Each of a slide's three position sensors needs a holder that can be set anywhere along the body. Datum: the slide's centre plane x = 0, base underside z = 0; y along the body from the holder's middle.
- Body: a flat side face at x = 19.25 with a T-slot at z = 41.7 that holds an M3 nut.
- Sensor: 13.6 wide, underside at z = 28, centred at x = 31.5. It has M2.5 threads from below at x = 28 and 35, y = 0.
- Below: heads of the slide's M4 fixing screws reach z = 25, between x = 19.5 and 26.5.
- Above: the moving carriage starts at z = 46.5. Only its flag hangs lower, between x = 27 and 32, and reaches down to z = 37 in the sensor's fork.
- Load: a 3 g sensor and an occasional tug on its lead. The trip point must not wander.
- A fitter sets it with one hex key.
- 3,600 a year.

An upright against the body and a shelf for the sensor make an L, so this is one laser-cut blank with one bend. I use 2 mm stainless 304: it is stiff enough for a tugged lead and needs no coating.

The upright reaches z = 45, 1.5 mm below the passing carriage. One M3 screw through it into the slot nut clamps the bracket; when loosened, it slides along the slot to set the trip point. The 14 mm width lies flat on the body's face and keeps the bracket from tipping. Only friction keeps it from turning about that single screw. Tightened to 1 N m, the screw clamps with about 1.7 kN (1 / (0.2 x 0.003)); at a friction of 0.15 and a mean radius of 3 mm, that holds 0.75 N m. A 20 N tug on the lead, at most 24 mm from the screw's axis, brings 0.5 N m.

The shelf's top is at z = 28 and its underside at 26, 1 mm above the heads of the fixing screws. It ends at x = 38.3, flush with the sensor. Two 2.9 mm holes take the sensor's screws from below. These need button heads, 1.4 mm high, which hang down to z = 24.6. Abreast of a fixing screw, the two rounded heads pass with only 0.1 mm between them, so the fitter holds the bracket up as far as its screw's play allows, 0.3 mm, while tightening. Cap heads, 2.5 mm high, would strike the fixing screws. The bend has a 2 mm inner radius, equal to the sheet's thickness.

The model, in CadQuery:

```python
"""Sensor bracket."""

import cadquery as cq

UPPER_W = 38.5
SLOT_Z = 41.7
SENSOR_X, SENSOR_Z, SENSOR_W = 31.5, 28, 13.6
SENSOR_SCREW_X = 3.5
BRACKET_T, BRACKET_W, BRACKET_TOP = 2, 14, 45
CLEAR = {2: 2.2, 2.5: 2.9, 3: 3.4, 4: 4.5}

BRACKET_END = SENSOR_X + SENSOR_W / 2

t, x0, z0 = BRACKET_T, UPPER_W / 2, SENSOR_Z - BRACKET_T
bracket = (
    cq.Workplane("XZ")
    .polyline([(x0, BRACKET_TOP), (x0, z0), (BRACKET_END, z0), (BRACKET_END, z0 + t), (x0 + t, z0 + t), (x0 + t, BRACKET_TOP)])
    .close()
    .extrude(BRACKET_W / 2, both=True)
    .edges("<X and <Z")
    .fillet(2 * t)
    .edges(cq.selectors.NearestToPointSelector((x0 + t, 0, z0 + t)))
    .fillet(t)
)
bracket = (
    bracket
    .copyWorkplane(cq.Workplane("YZ", origin=(x0 + t, 0, SLOT_Z)))
    .pushPoints([(0, 0)])
    .hole(CLEAR[3], t)
    .copyWorkplane(cq.Workplane("XY", origin=(SENSOR_X, 0, SENSOR_Z)))
    .pushPoints([(side * SENSOR_SCREW_X, 0) for side in (-1, 1)])
    .hole(CLEAR[2.5], t)
)

result = bracket
```
